- Sets the distance between two sliding arms of a telescopic fork.
- A miniature rail and its blocks stack 16 mm high on one arm. Belt idlers in the same gap stand 15.4 mm high on one of the arms and must clear the other by at least 3 mm.
- Every extra millimetre widens the fork.
- Two blocks share the rail, 90 mm apart on centres. Each has a flat top of 28 × 32 mm with four M3 threads, 4.5 mm deep, at 20 × 25 mm.
- M3 × 12 screws come through the next arm, which is 4.8 mm thick.
- Each block passes up to 0.3 kN, pushing or pulling.
- Both blocks must sit in one plane.
- 4,000 a year.

Blocks alone would leave the idlers 0.6 mm of room, so they need at least 2.4 mm on top of them. Stock 3.42 mm aluminium sheet gives 4.0 mm of clearance. The screws agree with it: 12 − 4.76 − 3.42 leaves 3.8 mm in a 4.5 mm thread, so they grip without touching bottom.

One pad spans both blocks. It is 122 × 32 mm, and since the same sheet lies on both blocks, a difference in thickness between two loose shims can't tilt the arm. It also halves the pieces to handle.

The outline is laser-cut from 5052 with 2 mm corners. Eight 3.4 mm holes are drilled in a jig, and the pad is anodised. The load of 0.3 kN is nothing for a flat pad; only flatness matters.

The part in FreeCAD (millimetres):

```python
"""Block pad. Lies between the tops of a rail's two blocks and the next arm"""

import FreeCAD as App
import Part
from FreeCAD import Vector

T35 = 3.42
CLEARANCE = {3: 3.4, 4: 4.5, 5: 5.5, 6: 6.6, 8: 9, 10: 11}
SIDES = (1, -1)
OUTER_BLOCKS = (-296, -206)
MINI_HOLES = (20, 25)


def corners(u, v):
    return [(a * u / 2, b * v / 2) for a in SIDES for b in SIDES]


half = (OUTER_BLOCKS[1] - OUTER_BLOCKS[0]) / 2
spacer = Part.makeBox(2 * (half + 16), 32, T35, Vector(-half - 16, -16, 0))
spacer = spacer.makeFillet(2, [e for e in spacer.Edges if e.BoundBox.ZLength > T35 / 2])
holes = [Part.makeCylinder(CLEARANCE[3] / 2, T35, Vector(s * half + u, v, 0)) for s in SIDES for u, v in corners(*MINI_HOLES)]
spacer = spacer.cut(holes)

result = spacer
Part.show(result)
```
